Where two PVC-jacketed cables leave a steel plug box, something must keep the edge of the 1.5 mm end wall from cutting them and fill the opening round them. The cables are 20 mm and 6 mm in diameter, the small one's axis lying 12 mm to the side of the large one's and 7 mm above it, and the opening follows a line drawn taut round both at a distance of 1 mm. The box's inner faces lie 14 mm above and below the large axis, with a 1 mm bend radius at the upper one; a clamp further in takes all pull, both cables are threaded through before their contacts are soldered on, the outside is wiped with isopropyl alcohol at 0 to 60 C, and the yearly need is 2,000.

Since the clamp takes the pull, this part only guides and cushions, and soft rubber is enough. Polychloroprene stands isopropyl alcohol. Threading before soldering means that the part can be a closed ring, with no slit to gape.

A neck 1 mm thick fills the opening, and its 1.5 mm length matches the wall. On each side a flange 2 mm thick overlaps the steel by 1.5 mm, so the grommet stays put when a cable is moved, yet one flange can be squeezed through the opening by hand. The flanges reach 12.5 mm above and below the large cable's axis, which leaves 0.5 mm to the start of the bend.

The two holes have the cables' own diameters, 20 mm and 6 mm, and close round the jackets. The axes are 13.9 mm apart, so 0.9 mm of rubber separates the holes. The groove is an undercut, but moulded rubber stretches out of it, and a plain two-part mould will do.

CAD program (CadQuery, mm):

```python
"""Entry grommet. The large cable's axis lies at x = 23.5, y = 0; y points up, and z outward from the end wall's inner face."""

from math import acos, atan2, cos, hypot, sin
import cadquery as cq

MAIN_D, BRANCH_D = 20, 6  # the two cables
SHEET = 1.5
MAIN_V, BRANCH_V, BRANCH_Z = 23.5, 11.5, (MAIN_D - BRANCH_D) / 2
GROMMET_NECK, GROMMET_RIM, GROMMET_FLANGE = 1, 2.5, 2


def hull(cables, rim, z):
    """The outline drawn taut round two cables (x, y, diameter), at a distance rim."""
    ring = [(x, y, d / 2 + rim) for x, y, d in cables]
    spans = []
    for (ax, ay, ra), (bx, by, rb) in zip(ring, ring[1:] + ring[:1]):
        out = atan2(by - ay, bx - ax) - acos((ra - rb) / hypot(bx - ax, by - ay))
        spans.append(((ax + ra * cos(out), ay + ra * sin(out)), (bx + rb * cos(out), by + rb * sin(out))))
    outline = cq.Workplane("XY", origin=(0, 0, z)).moveTo(*spans[0][0])
    for (_, end), (following, _) in zip(spans, spans[1:] + spans[:1]):
        outline = outline.lineTo(*end).tangentArcPoint(following, relative=False)
    return outline.close()


ENTRY = [(MAIN_V, 0, MAIN_D), (BRANCH_V, BRANCH_Z, BRANCH_D)]

grommet = (
    hull(ENTRY, GROMMET_RIM, -GROMMET_FLANGE).extrude(GROMMET_FLANGE)
    .union(hull(ENTRY, GROMMET_NECK, 0).extrude(SHEET))
    .union(hull(ENTRY, GROMMET_RIM, SHEET).extrude(GROMMET_FLANGE))
)
for v, z, d in ENTRY:
    grommet = grommet.faces(">Z").workplane(origin=(0, 0, 0)).pushPoints([(v, z)]).hole(d)

result = grommet
```
